Beside a small motorized slide runs a circuit board with position sensors. This part carries the board and its cover on the slide's fixed base. Datum: middle of the base's underside, x along the travel, z up.

- Base side face, y = 20, up to z = 7: M2 threads at x = ±11.5, z = 3.4.
- The table moves past at y = 20, above z = 7.5, and must not be touched.
- Board: underside at z = 8, 8.2 mm wide about y = 24.4, M2 screws at x = ±16. Soldered leads hang up to 1.2 mm below it within x = ±12.
- Cover: inner face at y = 28.7, M2 screws at x = ±6.5, z = 4.6; its floor lies at z = 1.
- Loads are only those of handling.
- 450 a year.

Three sets of screws come from two directions in a space 8.7 mm deep, so the part is a small milled block with each screw given its own place. Aluminium is enough for the load, and it is black anodised to keep stray light down near the sensors.

In the middle, a full-depth boss takes the cover's screws in 4 mm of thread. Outside x = ±9.2 the lower part is cut back to a 2.7 mm web, so the heads of the base screws sink in beside the boss. Above them a shelf remains, 2.5 mm thick at its ends, tapped for the board.

Between those end pads the top is 1.5 mm lower, which clears the soldered leads. A 0.5 mm step along the upper inner edge keeps the rail off the moving table. The underside at z = 1.5 clears the cover's floor by 0.5 mm.

The model, in CadQuery:

```python
"""Sensor rail."""

import cadquery as cq

PITCH = {1.6: 0.35, 2: 0.4, 2.5: 0.45, 3: 0.5, 4: 0.7}
CLEAR = {1.6: 1.8, 2: 2.2, 2.5: 2.9, 3: 3.5}
EDGE = 0.3
MOUTH = 0.15  # chamfer of a tapped hole
SHEET = 0.8
SIZE = 40
HALF = SIZE / 2
HEIGHT = 20
FLANGE_Z = 7
TAP_DEEP = 4  # blind M2 threads
BASE_SIDE_X, BASE_SIDE_Z = 11.5, 3.4
MOUNT_R = 1.5
SENSOR_Y = 24.4
BOARD_Z = 8
BOARD_SCREW_X = 16
GUARD_Y = 29.5
RAIL_L, RAIL_LOW_Z, RAIL_WEB, RAIL_BOSS_X, RAIL_SHELF_Z, RAIL_PAD_X = 37, 1.5, 2.7, 9.2, 5.5, 13.8
RAIL_RELIEF = 0.5  # off the table's skirt
GUARD_SCREW_X, GUARD_SCREW_Z = 6.5, 4.6
BOTH = (-1, 1)


def span(x0, x1, y0, y1, z0, z1):
    """A block, by its faces."""
    return cq.Workplane("XY", origin=(x0, y0, z0)).box(x1 - x0, y1 - y0, z1 - z0, centered=False)


def pilot_depth(d, depth):
    return depth + 1.6 * PITCH[d]


# room for the board's leads
room = span(-RAIL_PAD_X, RAIL_PAD_X, HALF, SIZE, BOARD_Z - MOUNT_R, HEIGHT).edges("|Y").fillet(MOUNT_R)
notch = (
    span(RAIL_BOSS_X, RAIL_L, HALF + RAIL_WEB, SIZE + RAIL_WEB, -BOARD_Z, RAIL_SHELF_Z)
    .edges("|Y")
    .fillet(MOUNT_R)
)

rail = (
    span(-RAIL_L / 2, RAIL_L / 2, HALF, GUARD_Y - SHEET, RAIL_LOW_Z, BOARD_Z)
    .cut(room)
    .faces(">Y")
    .edges("<Z")
    .chamfer(EDGE)
    .cut(notch)
    .cut(notch.mirror("YZ"))
    .cut(span(-HALF, HALF, HALF, HALF + RAIL_RELIEF, FLANGE_Z, BOARD_Z))
)

rail = (
    rail.copyWorkplane(cq.Workplane("ZX", origin=(0, HALF + RAIL_WEB, 0)))
    .pushPoints([(BASE_SIDE_Z, i * BASE_SIDE_X) for i in BOTH])
    .hole(CLEAR[2], RAIL_WEB)
)

guard_screws = [(GUARD_SCREW_Z, i * GUARD_SCREW_X) for i in BOTH]
rail = (
    rail.copyWorkplane(cq.Workplane("ZX", origin=(0, GUARD_Y - SHEET, 0)))
    .pushPoints(guard_screws)
    .cskHole(2, 2 + 2 * MOUTH, 90, TAP_DEEP)
    .pushPoints(guard_screws)
    .hole(2 - PITCH[2], pilot_depth(2, TAP_DEEP))
)

rail = (
    rail.copyWorkplane(cq.Workplane("XY", origin=(0, 0, BOARD_Z)))
    .pushPoints([(i * BOARD_SCREW_X, SENSOR_Y) for i in BOTH])
    .cskHole(2, 2 + 2 * MOUTH, 90, BOARD_Z - RAIL_SHELF_Z)
)

result = rail
```
